A grill cabinet has two doors that meet in the middle, and this is the right one. The datum is the door's underside on its hinge axis.

1. Below, it turns on a fixed 5 mm pin with a 20 mm washer. Above, a separate sprung 5 mm pin unit hangs inside the door's top, held by one 3.5 mm screw 28 mm from the axis towards the middle.
2. The rail that takes the upper pin has its underside at 578.5 mm.
3. The cabinet's centreline is 265 mm from the axis, and its outer side 12 mm the other way.
4. A magnetic catch of 15 N has its face 12 mm behind the axis. It reaches 9.5 mm above the datum and 45 mm from the centreline.
5. A handle with M5 screws 224 mm apart goes near the free edge.
6. It faces rain and knocks, and must look clean without paint.
7. 100,000 a year.

The catch settles the material. It needs a magnetic door that also resists rain bare, which points to ferritic 430 stainless; 304 would hardly be held. The sheet is 0.6 mm, stamped and folded into a pan 273.5 × 574.5 × 22 mm, so the edges give the stiffness.

The bottom fold turns up again by 12 mm at the back, which gives the magnet a flat face to meet. The free edge stops 1.5 mm short of the centreline, leaving 3 mm between two such doors. The top stays 4 mm under the rail.

Pivot holes of 5.3 mm go through the top and bottom folds, 10 mm in from the hinged edge. The handle holes are 215 mm from the axis. The magnet acts at about 242 mm, so opening takes 15 × 242/215 = 17 N.

CAD program (CadQuery, mm):

```python
"""Right door."""

import cadquery as cq

THIN = 0.6
CLEAR = 5.5
POST_X = 265
DOOR_H = 574.5
DOOR_GAP = 3
DOOR_FACE = -10
DOOR_BACK = 12
GRIP_X, GRIP_Z = 50 - POST_X, 346.5
DOOR_GRIP = dict(span=224)
PIN_D = 5
PIN_SCREW_X = -28
LIP = 12
HOLE_DEPTH = 4


def block(start, end):
    """A box between two opposite corners."""
    size = [b - a for a, b in zip(start, end)]
    return cq.Workplane("XY", origin=start).box(*size, centered=False)


def make_right_door():
    free, hinged = DOOR_GAP / 2 - POST_X, -DOOR_FACE

    # Front panel with the two side flanges
    low, high = 2 * THIN, DOOR_H - 2 * THIN
    sides = block((free, DOOR_FACE, low), (hinged, DOOR_BACK, high)).edges("|Z and <Y").fillet(2 * THIN)
    inside = (
        block((free + THIN, DOOR_FACE + THIN, low), (hinged - THIN, DOOR_BACK, high))
        .edges("|Z and <Y")
        .fillet(THIN)
    )
    sides = sides.cut(inside)

    # Front panel with the top and bottom flanges, and a lip behind the bottom one
    left, right = free + 2 * THIN, hinged - 2 * THIN
    ends = block((left, DOOR_FACE, 0), (right, DOOR_BACK, DOOR_H)).edges("|X and (<Y or <Z)").fillet(2 * THIN)
    inside = (
        block((left, DOOR_FACE + THIN, THIN), (right, DOOR_BACK - THIN, DOOR_H - THIN))
        .edges("|X and (<Y or <Z)")
        .fillet(THIN)
    )
    opening = block((left, 0, LIP), (right, DOOR_BACK, DOOR_H - THIN))
    ends = ends.cut(inside).cut(opening)

    pin_holes = cq.Workplane("XY").circle((PIN_D + 0.3) / 2).extrude(DOOR_H)
    screw_hole = (
        cq.Workplane("XY", origin=(PIN_SCREW_X, 0, DOOR_H))
        .circle(3.8 / 2)
        .extrude(-HOLE_DEPTH)
    )
    grip_holes = (
        cq.Workplane("XZ", origin=(0, DOOR_FACE, 0))
        .pushPoints([(GRIP_X, GRIP_Z + s * DOOR_GRIP["span"] / 2) for s in (-1, 1)])
        .circle(CLEAR / 2)
        .extrude(-HOLE_DEPTH)
    )
    return sides.union(ends).cut(pin_holes).cut(screw_hole).cut(grip_holes)


result = make_right_door()
```
